A rover carries its digging arm on the front wall of its body, and this piece joins the two. Heights count from the wall's lower edge, widths from the arm's centreline. The wall is 200 mm high and takes four M5 bolts at ±47 mm, 12 and 188 mm up. Two upright cheeks, 10 mm thick with their middles at ±35 mm, butt against the front. Each has M5 threads at 56, 111 and 167 mm and two 5 mm dowels at 74 and 149 mm, standing 8 mm proud. Sockets in the wall begin 79 mm to one side. The arm pitches the joint with up to 75 N m. The piece must lie flat on the wall, and the arm must come off together with it. One is needed a year.

Butted cheeks need a stiff flat plate that takes their screws from behind. I mill it from 6061, 110 × 196 × 10 mm, which stays clear of the sockets.

The cheeks' screws pass from the back, with heads sunk 5.2 mm so that the plate lies flat on the wall; 4.8 mm of metal stays under each head. The four wall bolts go in from the front, outside the cheeks, so the arm comes off without being taken apart. Being 176 mm apart in height, they see 75 / 0.176 / 2 = 213 N each.

Each cheek has one round dowel hole and one slot. The round hole places it and the slot only keeps it upright, so the distance between its dowels need not be exact.

The middle carries little, and a window of 44 × 140 mm takes out about 160 g there.

The model, in CadQuery:

```python
"""Arm base, lying on its back: y is the height above the wall's lower edge, and z runs forward from the face that lies on the wall."""

import cadquery as cq

FLOOR_Z = 300  # underside of the body
SHOULDER_Z = 439
CLEAR = {2.5: 2.9, 3: 3.4, 4: 4.5, 5: 5.5, 6: 6.6, 8: 9}  # ISO 273 medium
SINK = {3: 6, 4: 8, 5: 9.5, 6: 11}  # counterbores for ISO 4762 heads
DOWEL_PLAY = 0.02
SLOT_RUN = 2
BODY_H = 200
PANEL_T, FLOOR_T = 2, 2
GAUGE = 10
POST_L = BODY_H - FLOOR_T - PANEL_T
ROWS = (FLOOR_T + GAUGE, FLOOR_T + POST_L / 2, BODY_H - PANEL_T - GAUGE)  # screw rows above the underside
CHEEK_T = 10

LARGE_FLANGE = 8
LARGE_IDLE = 78  # the idle cheek's inner face
LARGE_MIDDLE = (LARGE_FLANGE + CHEEK_T + LARGE_IDLE) / 2
BASE_T, BASE_W, BASE_SINK, BASE_BOLTS_Y = 10, 110, 5.2, (-47, 47)
CHEEK_SCREWS = (-83, -28, 28)
CHEEK_DOWELS = (-65, 10)

CHEEK_X = LARGE_IDLE + CHEEK_T / 2 - LARGE_MIDDLE
BASE_BOLTS = [(y, z) for y in BASE_BOLTS_Y for z in ROWS[::2]]
BASE_SCREWS, BASE_DOWELS = ([(i * CHEEK_X, SHOULDER_Z - FLOOR_Z + y) for i in (-1, 1) for y in places] for places in (CHEEK_SCREWS, CHEEK_DOWELS))


def plate(x, y, t, r):
    """Plate with rounded corners, centred on the middle of the body's height."""
    return (
        cq.Workplane("XY")
        .box(x, y, t, centered=(True, True, False))
        .edges("|Z")
        .fillet(r)
        .translate((0, BODY_H / 2, 0))
    )


base = plate(BASE_W, BODY_H - 4, BASE_T, 5).cut(plate(44, 140, BASE_T, 10))
base = base.pushPoints(BASE_BOLTS).circle(CLEAR[5] / 2).cutBlind(BASE_T)

# a round hole and a slot for each cheek
dowel = 5 + DOWEL_PLAY
base = base.pushPoints(BASE_DOWELS[::2]).circle(dowel / 2).cutBlind(BASE_T)
base = base.pushPoints(BASE_DOWELS[1::2]).slot2D(SLOT_RUN + dowel, dowel, 90).cutBlind(BASE_T)

# clearance holes with a counterbore for the head
base = base.pushPoints(BASE_SCREWS).circle(CLEAR[5] / 2).cutBlind(BASE_T)
base = base.pushPoints(BASE_SCREWS).circle(SINK[5] / 2).cutBlind(BASE_SINK)

result = base
```
